Needed: the middle section of a servo motor's body, which holds the stator and leads its heat to the flange in front. Heights are mm from the front face.

1. Outline: four flats, 39 wide and 60 across, with the corners between them open for mounting screws.
2. Front flange: spigot 52.78 across, 1.6 long.
3. Stator stack: 53.9 across, from 9.05 to 32.5, built of twelve segments that must be held in a closed ring. It passes on 2.23 N m and 33 W.
4. Next ring behind: joint at 32.5, register bore 56.5 and 1.7 deep.
5. Four M3 bolts run through at (27, 16.5) and each quarter turn.
6. One flat has two M2 threads, 16.5 apart, at 30.6. The inside must stay sealed.
7. 50,000 a year, painted outside, 40 °C surroundings.

The outline is the same over the whole length, so the frame is sawn from its own 6063-T6 extrusion, which also conducts heat well. Both bores and the spigot are turned in one chucking, to keep the stator in line with its neighbours.

The stack's seat is 54, which leaves 0.05 all round for epoxy. It grips over 18.95 mm: at 2 MPa that holds more than 150 N m, far above 2.23. The stack stops against a 0.6 shoulder at 9.05, where the 52.8 front register ends. From the rear, a relief of 54.4 and a short cone lead the stack in without scraping off the glue.

The rear spigot is 56.48 across and 1.5 long. The wall over the relief is only 2.8 at the middle of a flat, so the M2 holes are blind, with 2.1 of thread; 0.86 of metal is left under the drill point.

The part in OpenSCAD (millimetres):

```openscad
// Stator frame. Its front face is at z = 0; FRAME_AT, RING_AT, SIDE_HOLE_AT and STACK_AT count from the motor's mounting face, 10 in front of it.

$fn = 96;

FRAME = 60;  // across the flats
FLAT = 39;  // width of a flat
EDGE_R = 1;
RELIEF_R = 5;  // the corner reliefs let a key reach the mounting screws
SEAM = 0.3;  // edge break at the seams
FRAME_AT = 10;
RING_AT = 42.5;
TIE_BOLT = [27, 16.5];  // one of four, set as a pinwheel
LEAD_IN = 0.3;  // chamfer of bores and spigots
THREAD_EDGE = 0.15;  // chamfer of the threads that open to the outside
REGISTER_PLAY = 0.02;  // off each spigot's diameter
FLANGE_REGISTER = 52.8;
FRAME_REGISTER = 56.5;
FRAME_SPIGOT = 1.5;
M2 = 2;
M3_CLEAR = 3.4;
PITCH = 0.4;  // of M2
FRAME_L = RING_AT - FRAME_AT;
SIDE_HOLE_AT = 40.6;  // two M2 holes in one flat
SIDE_HOLE_SPAN = 16.5;
SIDE_THREAD = 2.1;  // blind, so that the frame stays shut over the stack
SIDE_DRILL = 2.7;
STATOR_RELIEF_D = 54.4;  // it leads the stack in
STATOR_RELIEF_L = 4.5;
SHEETS = 67;
SHEET_T = 0.35;
STACK_L = SHEETS * SHEET_T;
STACK_AT = RING_AT - STACK_L;
STATOR_D = 54;

shoulder = STACK_AT - FRAME_AT;
end = FRAME_L + FRAME_SPIGOT;
eps = 0.01;
TURNED_FN = 192;  // facets of the large bores and spigots

function arc(centre, r, from, to, steps = $fn / 4) =
    [for (i = [0:steps])
        let (a = from + (to - from) * i / steps)
        centre + r * [cos(a), sin(a)]];

// One relieved corner, from the flat at +x to the flat at +y.
function corner(inset) =
    let (
        outer = FRAME / 2 - EDGE_R,
        side = FLAT / 2 - EDGE_R,
        relief = FLAT / 2 + RELIEF_R
    )
    concat(
        arc([outer, side], EDGE_R - inset, 0, 90),
        arc([relief, relief], RELIEF_R + inset, 270, 180),
        arc([side, outer], EDGE_R - inset, 0, 90)
    );

// Four flats between relieved corners.
function body_outline(z, inset = 0) =
    [for (q = [[1, 0], [0, 1], [-1, 0], [0, -1]], p = corner(inset))
        [q[0] * p[0] - q[1] * p[1], q[1] * p[0] + q[0] * p[1], z]];

// The body up to the spigot's face, with its rear rim chamfered.
module body() {
    rings = [
        body_outline(0),
        body_outline(FRAME_L - SEAM),
        body_outline(FRAME_L, SEAM)
    ];
    n = len(rings[0]);
    polyhedron(
        points = [for (ring = rings, p = ring) p],
        faces = concat(
            [[for (i = [0:n - 1]) i]],
            [[for (i = [n - 1:-1:0]) 2 * n + i]],
            [for (k = [0, 1], i = [0:n - 1])
                [k * n + i, (k + 1) * n + i, (k + 1) * n + (i + 1) % n]],
            [for (k = [0, 1], i = [0:n - 1])
                [k * n + i, (k + 1) * n + (i + 1) % n, k * n + (i + 1) % n]]
        )
    );
}

module spigot() {
    r = (FRAME_REGISTER - REGISTER_PLAY) / 2;
    rotate_extrude($fn = TURNED_FN)
        polygon([
            [0, FRAME_L - 1],
            [r, FRAME_L - 1],
            [r, end - LEAD_IN],
            [r - LEAD_IN, end],
            [0, end]
        ]);
}

// From the front: the flange's register, the shoulder, the seat, the cone that leads the stack in, and the relief.
module frame_bore() {
    register = FLANGE_REGISTER / 2;
    seat = STATOR_D / 2;
    relief = STATOR_RELIEF_D / 2;
    grip = FRAME_L - STATOR_RELIEF_L;
    rotate_extrude($fn = TURNED_FN)
        polygon([
            [0, -eps],
            [register + LEAD_IN + eps, -eps],
            [register, LEAD_IN],
            [register, shoulder],
            [seat, shoulder],
            [seat, grip],
            [relief, grip + 1],
            [relief, end - LEAD_IN],
            [relief + LEAD_IN + eps, end + eps],
            [0, end + eps]
        ]);
}

// A blind tapped hole that goes down from z = 0, with a chamfered mouth.
module tapped(thread, thread_depth, drill_depth) {
    core = (thread - PITCH) / 2;
    rotate_extrude()
        polygon([
            [0, eps],
            [0, -drill_depth - 0.6 * core],
            [core, -drill_depth],
            [core, -thread_depth],
            [thread / 2, -thread_depth],
            [thread / 2, -THREAD_EDGE],
            [thread / 2 + THREAD_EDGE + eps, eps]
        ]);
}

difference() {
    union() {
        body();
        spigot();
    }
    frame_bore();
    for (a = [0:90:270])
        rotate([0, 0, a])
            translate([TIE_BOLT[0], TIE_BOLT[1], -1])
                cylinder(d = M3_CLEAR, h = end + 2);
    for (side = [-1, 1])
        translate([-FRAME / 2, side * SIDE_HOLE_SPAN / 2, SIDE_HOLE_AT - FRAME_AT])
            rotate([0, -90, 0])
                tapped(M2, SIDE_THREAD, SIDE_DRILL);
}
```
